A fabric cuff round the knee is pulled upward by a cable with up to 60 N, and tends to creep up the trousers. Something on its inner face has to hold it.

- The cuff's inner face is a cone: 67 mm radius at the datum height, opening upward at 6° a side.
- It covers 270° of the leg; the rest is closed by a separate flap.
- An opening behind the knee, and one in front, reach up to 6 mm above the datum.
- The cuff's upper edge dips to 32 mm above the datum at the sides.
- It must bend with the cuff, not press into the leg, and stand sweat and washing.
- Two per suit, so 80 a year.

Silicone grips cloth, stays soft and is not harmed by sweat or washing. A strip 0.5 mm thick is enough, since only its surface works, and the wearer does not feel an edge.

It lies from 11 to 26 mm above the datum. That keeps it 5 mm clear of the openings and 6 mm below the lowest part of the upper edge, so there is cuff on both sides to sew it to. It runs almost the whole way round, stopping 2° short of each end of the cuff.

At about 318 mm long and 15 mm wide it has some 4,770 mm² of contact, so 60 N is a shear of only 0.013 MPa. Whether it holds depends on how tight the cuff is, and needs a wearing test.

Because the cuff is a cone, the strip is cut as a shallow arc, about 7 mm longer along its upper edge. A straight strip would pucker.

The model, in build123d:

```python
"""Grip band."""

import math
from build123d import *

CUFF_R = 67
CUFF_TAPER = 6
PANEL_ENDS = (20, 290)
GRIP_IN = 2


def cuff_radius(z, out=0):
    return CUFF_R + z * math.tan(math.radians(CUFF_TAPER)) + out / math.cos(math.radians(CUFF_TAPER))


def cuff_surface(out, low, high, first, last):
    """A patch of the cuff's cone, out from its inner face, between two heights and two angles."""
    side = Edge.make_line((cuff_radius(low, out), 0, low), (cuff_radius(high, out), 0, high))
    return Face.revolve(side.rotate(Axis.Z, first), last - first, Axis.Z)


def outward(face, t):
    middle = face.position_at(0.5, 0.5)
    return Solid.thicken(face, t, normal_override=Vector(middle.X, middle.Y, 0).normalized())


GRIP_T = 0.5
GRIP = (-GRIP_T, 11, 26, PANEL_ENDS[0] + GRIP_IN, PANEL_ENDS[1] - GRIP_IN)  # out, low, high, first and last angle

with BuildPart() as band:
    add(outward(cuff_surface(*GRIP), GRIP_T))

result = band.part
```
